Under a door operator's brake this part backs the release arm, guides a sliding ramp and holds a switch. The datum is the centre of the brake's underside. The brake has three M4 screws on a 66 mm circle, one of them at the back, and two 4 mm moving studs on the same circle, left and right. A 24.9 mm hub turns in the middle. The arm, 28 mm wide and 3 thick, points forward with its top 6 mm down, under a 25 x 42 x 4 mm thrust bearing that pushes up with 290 N. It must stop 45 degrees either way, with 250 N on a cord at 70 mm. The ramp's underside moves from 26.3 to 36 mm down; it must not turn, and has two slots 20.6 mm wide, 42 to 48 mm to either side. The switch stands against a face 45 mm back, on two M2 screws 9.5 mm apart, 15.3 mm down, and needs setting. Greased, indoors; 2,000 a year.

All three jobs can hang from one plate clamped under the brake, so I fold the bracket from 2 mm galvanised sheet. The plate fills the space between the brake and the thrust bearing, and the bearing's 290 N goes straight up into the brake.

Two legs fold down with their outer faces 45 mm from the axis. They are 20 mm wide, which leaves the ramp 0.3 mm of play a side, and end 39 mm down, 3 mm below the ramp's lowest position. Higher up each leg widens to 46 mm. The front corners of these shoulders meet the arm's edge at 45 degrees and reach 12 mm down, past its full thickness. A 250 N pull puts 250 x 70/46.7 = 375 N on a shoulder.

A third tab, at the back, carries the switch in two upright slots, 5 by 2.2 mm, so it can be moved about 1.5 mm either way to set where it opens.

CAD program (OpenSCAD, mm):

```openscad
/*
Release bracket.

The origin is the centre of the plate's underside, 2 mm below the brake's, with y to the back and z up.
The constants for heights, such as GUIDE_END, run from a point 121 mm above the brake's underside.
*/

$fn = 96;
eps = 0.01;

CASE_BASE = -82;
HOIST_H = -207;
CHASSIS_T = 2;
M4_CLEAR = 4.5;
PINION_BACK = 46;
BRAKE_L = 37;
BRAKE_PCD = 66;
BRAKE_BORE = 25;
BRAKE_TOP = CASE_BASE - CHASSIS_T;
BRAKE_BACK = BRAKE_TOP - BRAKE_L;
RELEASE_H = BRAKE_BACK - CHASSIS_T;  // the release bracket's underside
GUIDE_X = 45;
GUIDE_W = 20;
GUIDE_END = -160;
SHOULDER_W = 46;  // the shoulders of the two legs stop the arm
SHOULDER_END = -133;
PINION_THRUST = [15, 28, 4];
ARM_W = 28;
CAM_RISE = 10;
CAM_TURN = 55;
SWING = atan2(GUIDE_X - CHASSIS_T, SHOULDER_W / 2)
    - asin(ARM_W / 2 / norm([GUIDE_X - CHASSIS_T, SHOULDER_W / 2]));
STROKE = CAM_RISE * (1 - pow(1 - SWING / CAM_TURN, 2));
RAMP_T = 3;
RAMP_BASE = HOIST_H + PINION_BACK + STROKE + PINION_THRUST[2];
STUDS = [[BRAKE_PCD / 2, 0], [-BRAKE_PCD / 2, 0]];
SWITCH_REACH = 8;  // from the switch's holes to the ramp at rest
SWITCH_Y = 45;
SWITCH_H = RAMP_BASE + RAMP_T + SWITCH_REACH;
SWITCH_SLOT = [5, 2.2];  // the switch is set in slots
MICRO_L = 19.8;
MICRO_PITCH = 9.5;

t = CHASSIS_T;
back = SWITCH_Y;
half = MICRO_L / 2 + 1;
drop = SWITCH_H - RELEASE_H;

// A square bend in sheet, with its leg down to end. Its outer face is at reach along x.
module bend(reach, width, end, t) {
    x = reach - 2 * t;
    n = $fn / 4;
    rotate([90, 0, 0])
        linear_extrude(width, center = true)
            polygon(concat(
                [for (i = [0:n]) [x, -t] + 2 * t * [cos(90 * i / n), sin(90 * i / n)]],
                [for (i = [0:n]) [x, -t] + t * [sin(90 * i / n), cos(90 * i / n)]],
                [[reach - t, end], [reach, end]]
            ));
}

module plate() {
    linear_extrude(t)
        difference() {
            union() {
                circle(BRAKE_PCD / 2 + 7, $fn = 192);
                translate([-half, 0]) square([2 * half, back - 2 * t]);
                square([2 * (GUIDE_X - 2 * t), SHOULDER_W], center = true);
            }
            circle(d = BRAKE_BORE + 0.6);
            for (a = [90, 210, 330])
                rotate(a) translate([BRAKE_PCD / 2, 0]) circle(d = M4_CLEAR);
            for (p = STUDS)
                translate(p) circle(d = M4_CLEAR);
        }
}

module slots() {
    translate([0, back + eps, drop])
        rotate([90, 0, 0])
            linear_extrude(t + 2 * eps)
                for (x = [-MICRO_PITCH / 2, MICRO_PITCH / 2])
                    hull()
                        for (s = [-1, 1])
                            translate([x, s * (SWITCH_SLOT[0] - SWITCH_SLOT[1]) / 2])
                                circle(d = SWITCH_SLOT[1]);
}

module switch_tab() {
    difference() {
        rotate(90) bend(back, 2 * half, drop - 6, t);
        slots();
    }
}

module guide() {
    bend(GUIDE_X, SHOULDER_W, SHOULDER_END - RELEASE_H, t);
    translate([GUIDE_X - t, -GUIDE_W / 2, GUIDE_END - RELEASE_H])
        cube([t, GUIDE_W, SHOULDER_END - GUIDE_END]);
}

union() {
    plate();
    switch_tab();
    guide();
    mirror([1, 0, 0]) guide();
}
```
